- Job: the soft outer covering of a robotic thumb beyond its bending joint. The index finger presses an object against it with about 6 N.
- Datum: the bending joint; distances run along the thumb.
- The rigid nylon core is a 15 x 13 mm oval from 10 to 23 mm, then a round bar, 10 mm thick, that curves 14 degrees toward the palm and ends at 58 mm. No joint lies inside the skin.
- The core's nail, which shows on the back from about 50.5 to 62.5 mm, stays bare.
- A 3 mm well on the back at 45 mm gives access to a tendon's pin, and must stay open.
- At 10 mm a soft boot, 18.6 x 16.2 mm, is bonded to the rim.
- Dry indoor use with frequent handling by people; 10 a year.

Nothing bends inside this skin, so its thickness can go where the thumb grips. I pour it in soft silicone round the core, which the mould holds by its end face and nail. The silicone sets round the nail, which keeps it from sliding off.

Round the oval the wall is about 2 mm, and the rear rim is slightly larger than the boot that is bonded to it. Toward the tip the core curves and narrows while the outside swells on the palm side. That leaves about 3.5 mm of silicone under the pad, enough to shape itself to a pen or a bottle.

The nail passes through the skin and backs the pad from behind. Just behind it a plug forms a 3.4 mm hole down to the well, so the pin can be reached without cutting. The mould parts along back and palm side, and leaves a ridge 0.25 mm high.

CAD program (FreeCAD, mm):

```python
"""Thumb skin."""

import math
import FreeCAD as App
import Part
from FreeCAD import Vector

TENDON_TURN = Vector(15.5, 0, -2.6)  # where the tendon's channel turns toward the anchor pin
SEGMENT_WIDE = 15
SEGMENT_HIGH = 13
SPINE_UP, END_BEND, TIP_D, TIP_LONG = 3.5, 14, 10, 18  # the thumb's core: its rigid arc, where a human thumb has its end joint, and its round end
THUMB_BAR = (TIP_D, -2.2, 4)
KNOT_WELL = 3
ANCHOR_UP = -1
PLUG_D, PLUG_SEAT = 3.4, (1.3, 3)  # the well's mouth is a taper, above the pin, for the plug that shuts it while the skin is poured
NAIL_ROOT, SEAM_PROUD, SEAM_WIDE = 0.75, 0.25, 0.6  # a nail's root is cut straight, at that share of its half length
FULLNESS = 0.05  # by how much a skin's section is fuller than an ellipse
FLARE_LONG = 8
RIB_D, RIB_LONG = 4, 26  # a rib of the core round that tendon's channel
THUMB_SKIN = [(10, 8.9, 10, 8, 9.6), (16, 9, 16, 8.8, 9.6), (23, 9, 23, 9.2, 9.4), (31, 8.8, 31, 9, 9.2), (39, 7.8, 37.5, 9, 9), (47, 5.8, 44.5, 10.8, 8.8),
              (54, 3.2, 51, 12, 8.5), (59, 0.4, 56, 11.8, 7.5), (62, -2.4, 59.8, 10.5, 5.4), (63.3, -5, 62.2, 8.7, 2.8), (63.4, -6.2, 63, 7.8, 1.2)]
THUMB_SEGMENT, THUMB_END, THUMB_KNOT_AT, THUMB_NAIL = (10, 23), 19, 3.5, (54, -2.8, 22, 8, 7.5)
ACROSS = App.Rotation(Vector(1, 1, 1), 120)  # turns a sketch's X to Y, and its Y to the back of the digit


def spline(points, start, end):
    """A smooth curve through points, at parameters 0, 1, 2..., with those derivatives at its ends."""
    n = len(points) - 1
    slopes = [start] + [Vector()] * (n - 1) + [end]
    for _ in range(40):
        for i in range(1, n):
            slopes[i] = ((points[i + 1] - points[i - 1]) * 3 - slopes[i - 1] - slopes[i + 1]) * 0.25
    poles = [points[0], points[0] + start * (1 / 3)]
    for i in range(1, n):
        poles.append(points[i] * 2 - points[i + 1] + (slopes[i] * 2 + slopes[i + 1]) * (1 / 3))
    poles += [points[n] - end * (1 / 3), points[n]]
    curve = Part.BSplineCurve()
    curve.buildFromPolesMultsKnots(poles, [4] + [1] * (n - 1) + [4], [float(k) for k in range(n + 1)], False, 3)
    return curve.toShape()


def rib(row):
    """One side of a skin's section, from its back to its palm side."""
    back, up, front, down, half = row
    top, bottom = Vector(back, 0, up), Vector(front, 0, -down)
    centre, high, wide, step = (top + bottom) * 0.5, (top - bottom) * 0.5, Vector(0, half, 0), math.pi / 12
    points = [centre + (high * math.cos(a) + wide * math.sin(a)) * (1 + FULLNESS * math.sin(2 * a) ** 2)
              for a in (k * step for k in range(1, 12))]
    proud = Vector(high).normalize() * SEAM_PROUD
    start, end = top + Vector(0, SEAM_WIDE / 2, 0), bottom + Vector(0, SEAM_WIDE / 2, 0)
    return [Part.LineSegment(top + proud, start).toShape(),
            spline([start, *points, end], wide * step, wide * -step),
            Part.LineSegment(end, bottom - proud).toShape()]


def whole(side):
    """The section of which that is one side."""
    other = [edge.mirror(Vector(), Vector(0, 1, 0)) for edge in reversed(side)]
    return Part.Face(Part.Wire(side + other))


def flesh(rows):
    """A smooth, mirror-symmetric body through rows of a skin; its two sides meet at the mould's seam, which stands as a fine ridge along a skin's back and its palm side."""
    ribs = [rib(row) for row in rows]
    side = Part.makeLoft([Part.Wire(edges) for edges in ribs], False, False, False, 8).Faces
    other = [face.mirror(Vector(), Vector(0, 1, 0)) for face in side]
    skin = Part.makeCompound([*side, *other, whole(ribs[0]), whole(ribs[-1])])
    skin.sewShape(1e-4)
    return Part.Solid(skin.Shells[0])


def ellipse(major, minor, at):
    """An elliptic wire at that placement."""
    wire = Part.Wire(Part.Ellipse(Vector(), major, minor).toShape())
    return wire.transformed(at.toMatrix())


# the spine bends round an axis below it, then runs on straight
SPINE_START = Vector(THUMB_SEGMENT[1], 0, SPINE_UP)
BEND_CENTRE = SPINE_START - Vector(0, 0, THUMB_END / math.radians(END_BEND))
THUMB_JOINT = (App.Placement(Vector(), App.Rotation(Vector(0, 1, 0), END_BEND), BEND_CENTRE)
               * App.Placement(SPINE_START, App.Rotation()))
THUMB_KNOT = THUMB_JOINT * App.Placement(Vector(THUMB_KNOT_AT, 0, 0), App.Rotation())


def segment_body():
    section = Part.Face(ellipse(SEGMENT_WIDE / 2, SEGMENT_HIGH / 2, App.Placement(Vector(THUMB_SEGMENT[0], 0, 0), ACROSS)))
    return section.extrude(Vector(THUMB_SEGMENT[1] - THUMB_SEGMENT[0], 0, 0))


def tip_form(bar, nail):
    """A core's round end, and the nail, which stands proud of the skin."""
    nail_at = App.Placement(Vector(nail[0], 0, nail[1]), App.Rotation(Vector(0, 1, 0), nail[2]))
    plate = Part.makeLoft([ellipse(nail[3] + more, nail[4] + more, App.Placement(Vector(0, 0, up), App.Rotation()))
                           for up, more in ((0, -2), (9, 4))], True)
    plate = plate.common(Part.makeBox(40, 40, 20, Vector(-NAIL_ROOT * nail[3], -20, -5)))
    plate = plate.transformed(nail_at.toMatrix())

    section = Part.Face(ellipse(TIP_D / 2, bar[0] / 2, App.Placement(Vector(0, 0, bar[1]), ACROSS)))
    bend = section.translated(SPINE_START).revolve(BEND_CENTRE, Vector(0, 1, 0), END_BEND)
    long = TIP_LONG - 1
    tip = section.extrude(Vector(long, 0, 0))
    tip = tip.makeFillet(bar[2], [e for e in tip.Edges if abs(e.CenterOfMass.x - long) < 1e-3])
    tip = tip.transformed(THUMB_JOINT.toMatrix())
    return bend.fuse(tip).fuse(plate)


def knot_plug():
    """A loose taper plug, which seats in the well's mouth above the anchor pin: it keeps the silicone out of well and channel, and forms the skin's hole."""
    seat = Part.makeCone(KNOT_WELL / 2, PLUG_D / 2, PLUG_SEAT[1] - PLUG_SEAT[0], Vector(0, 0, PLUG_SEAT[0]))
    stem = Part.makeCylinder(PLUG_D / 2, TIP_D - PLUG_SEAT[1], Vector(0, 0, PLUG_SEAT[1]))
    return seat.fuse(stem).transformed(THUMB_KNOT.toMatrix())


def channel_rib():
    """The rib round the tendon's channel, which arrives straight at the thumb's anchor pin."""
    anchor = THUMB_KNOT.multVec(Vector(0, 0, ANCHOR_UP))
    way = (anchor - TENDON_TURN).normalize()
    return Part.makeCylinder(RIB_D / 2, RIB_LONG - FLARE_LONG / 2, anchor - way * RIB_LONG, way)


def thumb_insert():
    """The outside of all that stands in the mould when the thumb's skin is poured."""
    core = segment_body().fuse(tip_form(THUMB_BAR, THUMB_NAIL)).fuse(channel_rib())
    return core.fuse(knot_plug())


skin = flesh(THUMB_SKIN).cut(thumb_insert())

result = skin
Part.show(result)
```
